A rocker drives a weapon's crank through a link with 211 mm between pin centres. Both pins are shoulder screws, 8 mm in diameter with a 12 mm shoulder, and each also carries a 1 mm shim; the link should have about 1 mm of end play.

The crank's radius is 25 mm, and its 12 mm shaft runs on through the plane in which the link moves. Near the end of the swing the crank pin has passed over to the far side of that shaft, and the link must then pass above it without touching, even if crank and link come fully into line. It pushes with up to 950 N. One is made, for indoor bouts.

A straight bar would run into the shaft, so the link is bent upwards like a knee. The bend in its centreline lies 21 mm along from the crank pin and 20 mm above the line between the pins. With crank and link in line, the 14 mm deep bar still clears the shaft by about 4 mm.

The knee costs bending. At 950 N the offset gives 950 × 20 = 19 N m. A section 10 mm thick and 14 mm deep has a modulus of 327 mm³, which makes 58 MPa, plus 7 MPa of direct thrust. S235 carries that with room for shocks.

The 10 mm thickness, with the shim, leaves 1 mm of play on the shoulders and allows for the plate's tolerance. The eyes have a 10 mm radius round 8.05 mm bores. The curved outline costs nothing extra when laser cut from plate; the eyes are drilled and reamed afterwards.

The part in FreeCAD (millimetres):

```python
"""Link. The origin is the crank's pin."""

import math
import FreeCAD as App
import Part
from FreeCAD import Vector

UP = Vector(0, 0, 1)
DOWN = Vector(0, 0, -1)
LEAD_IN = 0.5
EYE_R = 10
LINK_L = 211
LINK_T = 10
LINK_H = 14
LINK_BORE = 8.05
LINK_KNEE = Vector(21, 20, 0)  # the link arches over the shaft, and clears it by 4 even on dead centre


def bearing_to(a, b):
    return math.degrees(math.atan2(b.y - a.y, b.x - a.x))


def holes(piece, points, way, d, depth, sink=0):
    """Holes into the piece, from each point; sink is the mouth of a 90 degree countersink."""
    for point in points:
        piece = piece.cut(Part.makeCylinder(d / 2, depth, point, way))
        if sink:
            piece = piece.cut(Part.makeCone(sink / 2, d / 2, (sink - d) / 2, point, way))
    return piece


def lead_in_bore(piece, d, length, point=Vector(0, 0, 0), way=UP):
    """A through bore with a lead-in at the mouth that it is reamed from."""
    return holes(piece, [point], way, d, length, d + 2 * LEAD_IN)


def upright_edges(piece, centre, radius):
    """The upright edges of the piece at that distance from a centre, seen from above."""
    return [
        e for e in piece.Edges
        if e.BoundBox.ZLength > LINK_T / 2
        and abs(math.hypot(e.CenterOfMass.x - centre.x, e.CenterOfMass.y - centre.y) - radius) < 0.01
    ]


ends = Vector(0, 0, 0), Vector(LINK_L, 0, 0)

# square to each arm, towards the inside of the knee
across = (
    UP.cross(ends[0] - LINK_KNEE).normalize(),
    (ends[1] - LINK_KNEE).cross(UP).normalize(),
)
half = LINK_H / 2
mitre = (across[0] + across[1]) * (half / (1 + across[0].dot(across[1])))
side = [
    ends[0] + across[0] * half,
    LINK_KNEE + mitre,
    ends[1] + across[1] * half,
    ends[1] - across[1] * half,
    LINK_KNEE - mitre,
    ends[0] - across[0] * half,
]
link = Part.Face(Part.makePolygon(side + side[:1])).extrude(UP * LINK_T)

# the knee is round about its own centre outside, and filleted inside
link = link.makeFillet(half, upright_edges(link, LINK_KNEE - mitre, 0))
link = link.makeFillet(6, upright_edges(link, LINK_KNEE + mitre, 0))

# each eye's seam is turned into its arm
eyes = [
    Part.makeCylinder(EYE_R, LINK_T, end).rotated(end, UP, bearing_to(end, LINK_KNEE))
    for end in ends
]
link = link.fuse(eyes).removeSplitter()
necks = [e for end in ends for e in upright_edges(link, end, EYE_R)]
link = link.makeFillet(6, necks)

for end in ends:
    link = lead_in_bore(link, LINK_BORE, LINK_T, end + UP * LINK_T, DOWN)

result = link
Part.show(result)
```
